Fixed foot under the vertical axis of a painting robot. Heights are from the floor, angles from above.
- Stands on a 40 mm floor plate with a 308 mm window and eight M16 clearance holes on a 370 circle, first at 16.5°.
- Carries a reducer's fixed flange: 170 diameter, face at 30, ten M12 threads on 140. Tilting moment 2,400 N m.
- The reducer's case turns round it: 200 diameter from 36, 250 from 55 to 79, with screw heads on a 232 circle down to 45.
- A 250 × 280 × 12 lip seal runs on the 250 diameter; grease below it needs a drain.
- A cable sleeve with an 80.08 × 5 flange and 46 bore sits under the reducer; an earth lead ends below on an M5 screw.
- An end stop at radius 184, 219°, has a round-ended foot 112 × 38 × 14 with two M12 countersunk screws 74 apart, and takes 13.6 kN along its length.
- An 8 mm zeroing pin enters at radius 154, 39°.
- The turret passes above 79.
- 300 a year.

The foot has to be stiff, heavy and cheap, so I sand-cast it in grey iron and mill it from both sides. A 300 mm hub drops through the plate's window to 2 mm above the floor. That leaves a 28 mm web under the reducer. The ten screw heads are sunk 12 into it from below, with 16 of iron above each; the tilting moment pulls the worst screw with 4 × 2,400 / (10 × 0.14) = 6.9 kN.

Above the web the bore opens in steps of 208, 260 and 280. The 260 step ends at 42, 3 mm below the turning screw heads, and the 280 step seats the seal. The drain enters the 260 step at height 52. The O-ring groove on top of the web lies inside the ten screws, so by itself it lets grease creep under the reducer's flange to their holes and out to the floor. The flange therefore goes on with anaerobic flange sealant round each hole; both faces are degreased first, and the sealant cures before the grease goes in.

The stop's foot sits in a pocket 12 deep. Its round end bears on 38 × 12 mm, about 30 MPa, so the stop's screws see no shear. A slot underneath keeps the earth lead off the floor. The top is at 77, clear of the turret.

CAD program (CadQuery, mm):

```python
"""Base."""

import math
import cadquery as cq

UP = (0, 0, 1)
DOWN = (0, 0, -1)
EDGE = 0.5
DRAFT = 1.2
PITCH = {3: 0.5, 4: 0.7, 5: 0.8, 6: 1, 8: 1.25, 10: 1.5, 12: 1.75, 16: 2, 20: 2.5}
CORE_HOLE = {3: 2.5, 4: 3.3, 5: 4.2, 6: 5, 8: 6.8, 10: 8.5, 12: 10.2, 16: 14, 20: 17.5}
CLEAR_HOLE = {3: 3.4, 4: 4.5, 5: 5.5, 6: 6.6, 8: 9, 10: 11, 12: 13.5, 16: 17.5}
HEAD_ROOM = {4: 8, 5: 9.5, 6: 11, 8: 15, 10: 18, 12: 20, 16: 28}
DRILL_POINT = 140
GROOVE_W = 4
GROOVE_DEEP = 2.3
ZERO_PIN = 8


def taper(depth):
    return depth * math.tan(math.radians(DRAFT))


def polar(radius, angle):
    return radius * math.cos(math.radians(angle)), radius * math.sin(math.radians(angle))


def ring(circle, count, start=0):
    return [polar(circle / 2, start + 360 * k / count) for k in range(count)]


def steps(start, *lands):
    """The outline of a stepped shaft or bore from (diameter, end) pairs."""
    starts = [start, *(end for _, end in lands)]
    return [point for (d, end), z in zip(lands, starts) for point in ((d, z), (d, end))]


CENTRE = [(0, 0)]
J1_CARRIER, J1_OUT_CIRCLE, J1_OUT_COUNT, J1_OUT_SCREW = 170, 140, 10, 12
BASE_SEAL = (250, 280, 12)

PLATE_T = 40
BASE_D, BASE_TOP, BASE_EDGE = 440, 77, 6
BASE_HUB, BASE_UNDER, BASE_SUNK, J1_FACE = 300, 2, 12, 30  # the hub fills the plate's window, and the screws' heads are sunk in it
EAR_OUT = 184
EAR_ANGLE = 39
BASE_SPOTS = ring(370, 8, 22.5 - EAR_ANGLE)  # seen from below; the J1 stop lies between two
SLEEVE_BORE = 46
SLEEVE_FLANGE = 80
SLEEVE_FOOT = 5
BASE_SEAT = (  # (diameter, depth) from the mouth inward
    (BASE_SEAL[1], BASE_SEAL[2] + 1),
    (260, 35),
    (208, 43),
    (J1_CARRIER, BASE_TOP - J1_FACE),
    (SLEEVE_FLANGE, BASE_TOP - J1_FACE + SLEEVE_FOOT),
    (SLEEVE_BORE, BASE_TOP - BASE_UNDER),
)
EARTH_END, EARTH_W = (0, -52), 20
STOP_FOOT_W = 38
STOP_SUNK = 12
STOP_SPOTS = [(0, -37), (0, 37)]
STOP_FACE = cq.Plane((*polar(EAR_OUT, EAR_ANGLE + 180), BASE_TOP), (*polar(1, EAR_ANGLE), 0), UP)
J1_ZERO_SPOT = [polar(154, EAR_ANGLE)]  # the zeroing pin comes down through an ear of the turret
DRAIN_ANGLE = EAR_ANGLE + 45
J1_DRAIN = cq.Plane((*polar(BASE_D / 2, DRAIN_ANGLE), 52), UP, (*polar(1, DRAIN_ANGLE), 0))  # under the reducer's main bearing


def facing(way, z):
    return cq.Plane((0, 0, z), (1, 0, 0), way)


def spin(points):
    """Revolves (diameter, height) points about z."""
    return cq.Workplane("XZ").polyline([(d / 2, h) for d, h in points]).close().revolve(360, (0, 0, 0), (0, 1, 0))


def drill(face, spots, *lands, through=False):
    """Stepped holes into the face from (diameter, depth) pairs."""
    d, floor = lands[-1]
    if not through:
        floor += d / 2 / math.tan(math.radians(DRILL_POINT / 2))
    tool = spin([(d, -depth) for d, depth in [(0, 0), *steps(0, *lands), (0, floor)]]).val()
    return cq.Workplane(face).pushPoints(spots).eachpoint(lambda loc: tool.moved(loc), True)


# skin
base = spin([
    (0, BASE_UNDER),
    (BASE_HUB, BASE_UNDER),
    (BASE_HUB, PLATE_T),
    (BASE_D, PLATE_T),
    (BASE_D - 2 * taper(BASE_TOP - PLATE_T), BASE_TOP),
    (0, BASE_TOP),
])
base = base.faces(">Z").edges().fillet(BASE_EDGE)

# stepped seat with a broken edge at its mouth
mouth = BASE_SEAT[0][0]
wall = [(mouth + 2 * EDGE, 0), (mouth, EDGE), *steps(0, *BASE_SEAT)[1:]]
base = base.cut(spin([(d, BASE_TOP - depth) for d, depth in [(0, 0), *wall, (0, BASE_SEAT[-1][1])]]))

# inside the screws, so anaerobic flange sealant goes round their holes
base = base.cut(
    cq.Workplane("XY", origin=(0, 0, J1_FACE)).circle(50 + GROOVE_W).circle(50).extrude(-GROOVE_DEEP)
)

# stop pocket and its threads
stop_length = STOP_SPOTS[1][1] - STOP_SPOTS[0][1] + STOP_FOOT_W
base = base.cut(cq.Workplane(STOP_FACE).slot2D(stop_length, STOP_FOOT_W, 90).extrude(-STOP_SUNK))
base = base.cut(
    cq.Workplane(STOP_FACE)
    .workplane(offset=-STOP_SUNK)
    .pushPoints(STOP_SPOTS)
    .circle(12 / 2)
    .extrude(-(BASE_TOP - STOP_SUNK - PLATE_T))
)

# keeps the earth lead and its screw off the floor
base = base.cut(
    cq.Workplane("XY", origin=(0, EARTH_END[1] / 2, BASE_UNDER))
    .slot2D(-EARTH_END[1] + EARTH_W, EARTH_W, 90)
    .extrude(BASE_SUNK)
)
base = base.cut(
    drill(facing(DOWN, BASE_UNDER + BASE_SUNK), [(0, -EARTH_END[1])], (5, 9), (CORE_HOLE[5], 9 + 3 * PITCH[5]))
)

# plate threads, carrier screws, zeroing pin and drain
base = base.cut(drill(facing(DOWN, PLATE_T), BASE_SPOTS, (16, 26), (CORE_HOLE[16], 31)))
base = base.cut(
    drill(
        facing(DOWN, BASE_UNDER),
        ring(J1_OUT_CIRCLE, J1_OUT_COUNT),
        (HEAD_ROOM[J1_OUT_SCREW], BASE_SUNK),
        (CLEAR_HOLE[J1_OUT_SCREW], J1_FACE - BASE_UNDER),
        through=True,
    )
)
base = base.cut(drill(facing(UP, BASE_TOP), J1_ZERO_SPOT, (ZERO_PIN, 12), (ZERO_PIN - 0.2, 13)))
base = base.cut(
    drill(J1_DRAIN, CENTRE, (12, 16), (CORE_HOLE[12], (BASE_D - BASE_SEAT[1][0]) / 2 + 1), through=True)
)

result = base
```
